Arc chutes stand at the front and rear of each pole of a knife switch. Two of these parts, 22 mm apart, form a chute's sides. Distances are from the shaft's axis.
- They carry eight radial steel plates, every 6 degrees from 21 below level to 21 above. Each plate has tabs at 41 and 50 mm on one edge and at 45.5 mm on the other; alternate plates are turned over. Tabs are 2.6 x 1.5 mm, with heads 4 x 1.5 mm formed outside.
- An outer wall, 3 mm thick and centred at 66.8 mm, has 10 mm tabs 20 mm above and below level.
- The housing's wall, 36.8 to 43.9 mm out, has a window 54.5 mm high. It alone must hold the chute.
- Inside, the chamber's side ends 35 mm out, where a recess begins. Keep arc gas out of the recess.
- The mounting panel is 78.5 mm out.
- Insulating, and able to face repeated arcs.
- 240,000 a year, one design for both sides.

Vulcanised fibre insulates, stands brief arcs and cuts cleanly on a steel-rule die, so each cheek is a flat 1.5 mm blank.

The window holds it by shape alone. A neck 54 mm high passes through the 54.5 mm window. Ears 63 mm high sit behind the housing's wall, and the 69 mm outer part sits in front, with about 0.5 mm of play in all. The inner edge is 32.5 mm from the shaft, so it laps the chamber's side by 2.5 mm and covers the way into the recess, but for a 0.1 mm slit on each face of the plates' tabs.

The twelve plate holes are slots 3.0 x 1.7 mm, each in line with its plate. They leave 0.1 mm on each face of a tab, and the heads cover their ends. The staggered tabs leave about 3.2 mm between slots; in one row at 41 mm there would be only 2.4 mm. Turned over, the same slot pattern meets the plates' other edges, so one cheek serves both sides.

Round 3.2 mm holes would take a tab at any angle, but they would let arc gas into the recess. About 3.4 mm² of each would stay open beside its tab, since the heads are no thicker than the plates. The four holes at 41 mm lead straight into the recess, and so do the 45.5 mm hole at 21 degrees and half of the one at 15 degrees: some 19 mm² a cheek. The slots leave 0.6 mm² each, or some 3 mm² a cheek, in slits 0.1 mm wide.

The wall's slots are 3.4 x 10.4 mm and leave 3 mm to the outer edge.

The part in OpenSCAD (millimetres):

```openscad
// Chute cheek.

$fn = 96;

PLAY = 0.15;
CASE = 44;
WINDOW = 55;
ROOM = 37;
CHUTE_H = 69;
CHUTE_OUT = 71.5;
CHEEK_T = 1.5;
// laps the chamber's side and covers the way into the recess; ears behind the housing's wall
CHEEK_IN = 32.5;
CHEEK_EAR = 31.5;
CHEEK_R = 0.5;
FIBRE_PLAY = 0.2;  // round the wall's tabs
WALL_T = 3;
WALL_SET = 3;  // set back by the die's least web
WALL_TAB = 10;
WALL_TABS = [-20, 20];
PLATE_ANGLES = [for (a = [-21:6:21]) a];
TABS = [[41, 50], [45.5]];  // on a plate's two edges; every other plate is turned over
TAB_SLOT = [3.0, 1.7];  // close round a tab of 2.6 x 1.5, to keep arc gas out of the recess

WALL_AT = CHUTE_OUT - WALL_SET - WALL_T / 2 - FIBRE_PLAY;

// Half an outline, closed by its mirror image.
function mirrored(corners) =
    concat(corners, [for (i = [len(corners) - 1:-1:0]) [corners[i][0], -corners[i][1]]]);

CHEEK = mirrored([
    [CHUTE_OUT, CHUTE_H / 2],
    [CASE + PLAY, CHUTE_H / 2],
    [CASE + PLAY, WINDOW / 2 - 0.5],
    [ROOM - 0.5, WINDOW / 2 - 0.5],
    [ROOM - 0.5, CHEEK_EAR],
    [CHEEK_IN, CHEEK_EAR]
]);

// Outer corners rounded, inner ones sharp.
module outline() {
    offset(r = CHEEK_R)
        offset(delta = -CHEEK_R)
            polygon(CHEEK);
}

// Each in line with its plate.
module plate_slots() {
    for (n = [0:len(PLATE_ANGLES) - 1], r = TABS[n % 2])
        rotate(PLATE_ANGLES[n])
            translate([r, 0])
                square(TAB_SLOT, center = true);
}

module wall_slots() {
    for (at = WALL_TABS)
        translate([WALL_AT, at])
            square([WALL_T + 2 * FIBRE_PLAY, WALL_TAB + 2 * FIBRE_PLAY], center = true);
}

linear_extrude(height = CHEEK_T, center = true)
    difference() {
        outline();
        plate_slots();
        wall_slots();
    }
```
